- Carries the tyre of a floor robot's drive wheel and joins it to the axle.
- Datum: the tyre's inboard side; measures run outboard along the axle.
- Tyre: soft TPE, 19 wide, bore 51.9 before it is stretched on. Six keyways, 2.2 wide, reach radius 27.4.
- Axle: steel, from 0.5 outward; 3.6 mm thick with a knurl from 1.3 to 6.5, stepping up to 4 mm at 12.1. It is pushed in from outboard.
- The gearbox's bearing boss, 11.4 across, ends at 12.5 and its wall stands at 20.5. Inboard, the wheel well's wall is at −2.4 where it comes closest.
- Torque 0.32 N m at the peak, 10 N of weight, hair and wet dust.
- 200,000 a year.

The bearing boss reaches 6.5 mm inside the tyre's width, so the hub has to be a dish, open toward the gearbox and closed inboard. ABS is stiff enough and moulds in one shot.

The rim is 53 mm across, 1.1 more than the tyre's bore, so the tyre grips it. Six keys carry the torque: 0.32 N m at 26.5 mm is 12 N, only 2 N a key. A flange of 56.4 mm stops the tyre inboard.

The axle is the harder joint, since 0.32 N m at a radius of 1.8 is 178 N. The bore is 3.55 for the 3.6 axle, and the knurl bites into it. A tapered mouth, 4.1 wide, leads the axle in and makes room for its step.

The 8 mm boss ends at 12.3, just short of the bearing. Six ribs of 1.3 mm tie it to the rim, so that floor and walls can stay at about 2 mm.

The model, in build123d:

```python
"""Wheel hub."""

import math
from functools import cache
from build123d import *

THIN = 2.0
DRAFT = 0.6
PLAY = 0.2
TRACK = 186
TYRE_W = 19
RIM_R = 26.5
TYRE_KEYS = 6
ARM_Y = 104
SHAFT_TIP_D = 3.6
BUSH_Z = (-8, 3.2)
SUB = Mode.SUBTRACT


def discs(d, places=((0, 0),)):
    with BuildSketch() as sketch:
        with Locations(*places):
            Circle(d / 2)
    return sketch.sketch


def prism(profile, start, end, angle=DRAFT, on=Plane.XY):
    """The profile extruded along the plane's normal from start to end, narrowing by the draft angle."""
    way = math.copysign(1, end - start)
    with BuildPart() as body:
        extrude(Pos(0, 0, start) * profile, amount=abs(end - start), dir=(0, 0, way))
    solids = body.solids()
    if angle:
        neutral = Plane((0, 0, start), z_dir=(0, 0, way))
        solids = [s.draft([f for f in s.faces() if abs(f.normal_at().Z) < 0.5], neutral, angle) for s in solids]
    return Part([on.location * s for s in solids])


def pull(profile, start, end, angle=DRAFT, mode=Mode.ADD, on=Plane.XY):
    add(prism(profile, start, end, angle, on), mode=mode)


def posts(d, places, start, end, angle=DRAFT, mode=Mode.ADD, on=Plane.XY):
    pull(discs(d, [p[:2] for p in places]), start, end, angle, mode, on)


def holes(d, places, start, end, angle=0.0, on=Plane.XY):
    posts(d, places, start, end, angle, SUB, on)


HUB_FACE = TRACK / 2 - TYRE_W / 2 - ARM_Y


def tyre_keys(play=0.0):
    with BuildSketch() as keys:
        with PolarLocations(RIM_R, TYRE_KEYS):
            Rectangle(1.8 + play, 2.2 + play)
    return keys.sketch


@cache
def make_wheel_hub():
    boss_end = BUSH_Z[0] - PLAY - HUB_FACE
    with BuildSketch() as spokes:
        with PolarLocations((RIM_R + 2) / 2, TYRE_KEYS, 30):
            Rectangle(RIM_R - 4, 1.3)
    with BuildPart() as hub:
        pull(discs(2 * RIM_R) + tyre_keys(), 0, TYRE_W)
        posts(2 * RIM_R + 3.4, [(0, 0)], 0, -1.2, 0)
        holes(2 * (RIM_R - THIN) - 0.2, [(0, 0)], 0.8, TYRE_W, -DRAFT)
        pull(spokes.sketch, 0.5, 8)
        posts(8, [(0, 0)], 0.5, boss_end)
        holes(SHAFT_TIP_D - 0.05, [(0, 0)], boss_end, 0.3)
        holes(SHAFT_TIP_D + 0.5, [(0, 0)], boss_end, boss_end - 5.5, 3.5)  # lead-in
    return hub.part


result = make_wheel_hub()
```
